Piston for a double-acting 20 mm air cylinder, 8,000 a year, up to 0.7 MPa and 500 mm/s. Measure backward from the rear face of a cover plate that is clamped between piston and rod.

- Rod: a 6.47 mm pilot reaches 2 mm past the face, followed by an M6 stud to 10 mm. No air may leak along it.
- Some pistons carry a ring magnet, 19 mm outside, 11 mm inside and 3.4 mm thick, directly behind the plate. One design must serve both.
- Seal: its maker asks for a groove 14 mm in diameter and 2.5 mm wide.
- With the rod in, the cylinder's end cap begins at 12.3 mm. It has a hollow 13.8 mm across, with its floor at 15.3 mm.
- The rod's bearing play allows up to 0.18 mm sideways here.
- It must be tightened with a spanner from behind.

Low weight and a simple turned shape point to 6061 aluminium. The front is a hub, 10.9 mm across and 3.5 mm long, that takes the magnet with 0.1 mm of end play. Without a magnet the piston works the same. Behind it is a 5.5 mm head with the seal groove between two 1.5 mm lands.

The head is 19.7 mm across, so it clears the bore by 0.15 mm all round. The rod can lean slightly more than that, so the seal must keep the piston centred. I accept this instead of a wear band, and it needs a life test.

A 6.5 mm socket centres the piston on the rod's pilot. The thread ends on a closed floor, so no air passes along it. It needs more depth than the head has, so an 11 mm boss reaches back into the cap's hollow and stops 0.8 mm short of its floor. Flats 9 mm across on the boss take the spanner.

CAD program (build123d, mm):

```python
"""Piston. Z points toward the rod from the head's rear face; the cover plate's rear face, the brief's datum, is at z = 9."""

import math
from typing import NamedTuple
from build123d import *

class Bore(NamedTuple):
    """A hole from a face: drilled, and then tapped, reamed or counterbored."""
    drill: float
    depth: float                 # of the full diameter
    blind: bool = True           # ends in the drill's point
    thread: float = 0
    pitch: float = 0
    thread_depth: float = 0
    sink: float = 0              # counterbore
    sink_depth: float = 0
    mouth: float = 0.3           # lead-in chamfer
    sink_r: float = 0            # at the counterbore's floor, in steel that is hardened


DRILL_POINT = 140
LEAD_IN = 0.3
BORE = 20
MOUTH_D = 22                                    # the groove's cutter reaches out to this radius, well clear of the piston
PISTON_D, PISTON_L, PISTON_HEAD, PISTON_HUB_D = BORE - 0.3, 9, 5.5, 10.9      # only its seal touches the bore
PISTON_GROOVE, PISTON_GROOVE_W, PISTON_GROOVE_D = 1.5, 2.5, 14
PISTON_THREAD = Bore(5, 13.1, False, 6, 1, 11.5)    # it ends on a flat floor, so that no air passes along it
PISTON_SOCKET = Bore(6.5, 3.6, False)           # centres the piston on the rod's pilot
BOSS_D, BOSS_L, BOSS_FLATS, BOSS_FLATS_L = 11, 5.5, 9, 3.5      # behind the piston; it dips into the head cap
UP = (Align.CENTER, Align.CENTER, Align.MIN)
DOWN = (Align.CENTER, Align.CENTER, Align.MAX)


def turned(*points):
    """The solid that an outline of (radius, z) points sweeps about Z."""
    with BuildPart(mode=Mode.PRIVATE) as solid:
        with BuildSketch(Plane.XZ):
            Polygon(*points, align=None)
        revolve(axis=Axis.Z)
    return solid.part


def point_length(d):
    return d / 2 / math.tan(math.radians(DRILL_POINT / 2))


def drill(hole, normal, spots):
    """Cuts the hole at each spot of a face that looks along normal."""
    r, wide, step = hole.drill / 2, (hole.sink or hole.thread or hole.drill) / 2, hole.sink_depth or hole.thread_depth
    side = [(wide + hole.mouth, 0), (wide, -hole.mouth)] if hole.mouth else [(wide, 0)]
    if step:
        side.append((wide, -step))
    if 0 < step < hole.depth:
        side.append((r, -step))
    if step < hole.depth:
        side.append((r, -hole.depth))
    cutter = turned((0, 0), *side, (0, -hole.depth - hole.blind * point_length(hole.drill)))
    if hole.sink_r:
        cutter = cutter.fillet(hole.sink_r, rim(cutter, hole.sink, -step))
    with Locations(*[Plane(spot, z_dir=normal).location for spot in spots]):
        add(cutter, mode=Mode.SUBTRACT)


def ring_groove(d, z, width):
    """Cuts an outside groove down to the diameter d, from z upward."""
    add(turned((d / 2, z), (MOUTH_D, z), (MOUTH_D, z + width), (d / 2, z + width)), mode=Mode.SUBTRACT)


def rim(shape, d, z):
    """The circular edges of diameter d at the height z."""
    return shape.edges().filter_by(GeomType.CIRCLE).filter_by(lambda e: abs(2 * e.radius - d) < 1e-3 and abs(e.arc_center.Z - z) < 1e-3)


def spanner_flats(across, z, length, ramp=90):
    """Cuts two flats from the height z over length, downward if it is negative; they run out at the angle ramp."""
    end, run = z + length, math.copysign(across / 2 / math.tan(math.radians(ramp)), length)
    for side in (-1, 1):
        with BuildSketch(Plane.XZ, mode=Mode.PRIVATE) as flat:
            Polygon((side * across / 2, z), (side * across / 2, end), (side * across, end + run), (side * across, z), align=None)
        extrude(flat.sketch, amount=across, both=True, mode=Mode.SUBTRACT)


with BuildPart() as piston:
    Cylinder(PISTON_D / 2, PISTON_HEAD, align=UP)
    Cylinder(PISTON_HUB_D / 2, PISTON_L, align=UP)      # carries the magnet
    Cylinder(BOSS_D / 2, BOSS_L, align=DOWN)
    chamfer(rim(piston, BOSS_D, -BOSS_L) + rim(piston, PISTON_D, 0) + rim(piston, PISTON_D, PISTON_HEAD) + rim(piston, PISTON_HUB_D, PISTON_L), LEAD_IN)
    ring_groove(PISTON_GROOVE_D, PISTON_GROOVE, PISTON_GROOVE_W)
    for hole in (PISTON_THREAD, PISTON_SOCKET):
        drill(hole, (0, 0, 1), [(0, 0, PISTON_L)])
    spanner_flats(BOSS_FLATS, -BOSS_L, BOSS_FLATS_L)

result = piston.part
```
